This panel closes the rear of a benchtop robot's base and holds its connectors, which people plug by hand. Datum: x from the middle, z from the bench, seen in the base's own axes.

The base's end outline runs, on each side, through (265.8, 128), (260, 76), (251, 30) and (238, 30). Below that lies a clamp groove, over a solid plinth that stands out to x 248 from z 8 to 16. The panel stops at x 238 there, down to z 8, so that the groove stays open. M4 threads: x 0 and ±208 at z 16, x ±142 at z 118.

To fit:
- mains inlet, body 27.6 x 31.6, at (160, 48), M3 screws 40 apart
- snap-in rocker switch, 19 x 12.7, at (212, 80)
- 34-way connector, 51.6 x 9.6, at (-150, 45), and a spare place 52 x 14 at (-150, 80), M3 screws 62 apart on both
- 60 mm fan at (75, 62), M4 holes 50 square, blowing out
- M4 earth studs at (122, 70), for the inlet's earth wire, and (122, 96), for the wires to the rest of the robot
- a 14 mm slotted knob at (0, 39), 5 mm inside, turned by screwdriver.

Indoors; 500 a year.

Everything here sits in one plane, so the panel is a flat 1.5 mm steel blank, laser-cut and painted, with no bend. It follows the base's end outline down to the clamp groove, then drops straight to z 8, with an 8 mm radius at the top corners.

The sheet itself carries the protective earth from one stud to the other. Paint must stay off both stud holes and off a 10 mm spot round each on the inner face, where the ring terminals sit.

Connectors come on and off by hand, so their M3 screws go into clinch nuts behind the sheet; 1.5 mm of steel would hold only three turns of M3 thread. The inlet's opening is 28 x 32 mm and the switch's 19.2 x 12.9 mm, 0.2 to 0.4 mm over their bodies.

The fan blows through seven slots, each 4 mm high with 3 mm bars between. They are narrow enough to keep fingers out and follow the fan's circle, 32 to 55 mm long. Their open area is about 1,240 mm² against 2,060 mm² in the fan's ring, which costs airflow.

An 11 mm hole lets a screwdriver reach the knob, but is smaller than the knob itself.

The part in CadQuery (millimetres):

```python
"""Rear panel."""

import cadquery as cq

BASE_W, BASE_L = 530, 608
FOOT_H = 8
DECK_Z = 128
LAP_SCREW_X = 142
SIDE_TOP, SIDE_CREASE, SIDE_FOOT = (BASE_W / 2 + 0.8, DECK_Z), (260, 76), (251, 30)
SHEET = 1.5
END_SCREW_Z, LOW_SCREW_X, LOW_SCREW_Z = DECK_Z - 10, 208, 16
FAN_AT, INLET_AT, ROCKER_AT, IO_AT, OPTION_AT = (75, 62), (160, 48), (212, 80), (-150, 45), (-150, 80)  # rear panel
REAR_EARTH = (122, 70)
REAR_BOND = (122, 96)
LONG_CENTRES = 54
KNOB_D = 14
X_SCREW_Z = DECK_Z - 35
CLEARANCE = {3: 3.4, 4: 4.5, 5: 5.5, 6: 6.6}
CLINCH_HOLE = {3: 4.2, 4: 5.4}


def pm(half, middle=0):
    return middle - half, middle + half


REAR_FACE = BASE_L + SHEET
REAR_HOLES = {"inlet": [(x, INLET_AT[1]) for x in pm(20, INLET_AT[0])],  # IEC 60320 C14, screws 40 apart
              "io": [(x, IO_AT[1]) for x in pm(31, IO_AT[0])],
              "option": [(x, OPTION_AT[1]) for x in pm(31, OPTION_AT[0])]}
FAN_SCREWS = [(x, z) for x in pm(25, FAN_AT[0]) for z in pm(25, FAN_AT[1])]
LOW_SCREWS = (0, *pm(LOW_SCREW_X))


def mirrored(half):
    """The corners of a whole outline from those of its right half."""
    return half + [(-x, z) for x, z in reversed(half)]


def upright_at(x):
    """Picks the edges at a distance x either side of the middle."""
    return lambda e: abs(abs(e.Center().x) - x) < 1e-3


edge = [SIDE_TOP, SIDE_CREASE, SIDE_FOOT, (238, SIDE_FOOT[1]), (238, FOOT_H)]
panel = (
    cq.Workplane("XZ", origin=(0, REAR_FACE, 0))
    .polyline(mirrored(edge))
    .close()
    .extrude(SHEET)
)
panel = panel.edges("|Y").filter(upright_at(238)).fillet(1)
panel = panel.edges("|Y").filter(upright_at(SIDE_FOOT[0])).fillet(2)
panel = panel.edges("|Y").filter(upright_at(SIDE_TOP[0])).fillet(8)

rear = cq.Workplane("XZ", origin=(0, REAR_FACE, 0))

for k, length in enumerate((32, 46, 53, 55, 53, 46, 32)):
    grille = rear.center(FAN_AT[0], FAN_AT[1] + 7 * (k - 3)).slot2D(length, 4).extrude(SHEET)
    panel = panel.cut(grille)

for at, w, h in ((INLET_AT, 28, 32), (ROCKER_AT, 19.2, 12.9), (IO_AT, 52, 10), (OPTION_AT, 52, 14)):
    panel = panel.cut(rear.center(*at).rect(w, h).extrude(SHEET))

low_screws = [(x, LOW_SCREW_Z) for x in LOW_SCREWS]
lap_screws = [(x, END_SCREW_Z) for x in pm(LAP_SCREW_X)]
for d, spots in (
    (KNOB_D - 3, [(0, X_SCREW_Z - LONG_CENTRES)]),
    (CLEARANCE[4], low_screws + lap_screws + FAN_SCREWS),
    (CLINCH_HOLE[3], [spot for pair in REAR_HOLES.values() for spot in pair]),
    (4, [REAR_EARTH, REAR_BOND]),
):
    panel = panel.cut(rear.pushPoints(spots).circle(d / 2).extrude(SHEET))

result = panel
```
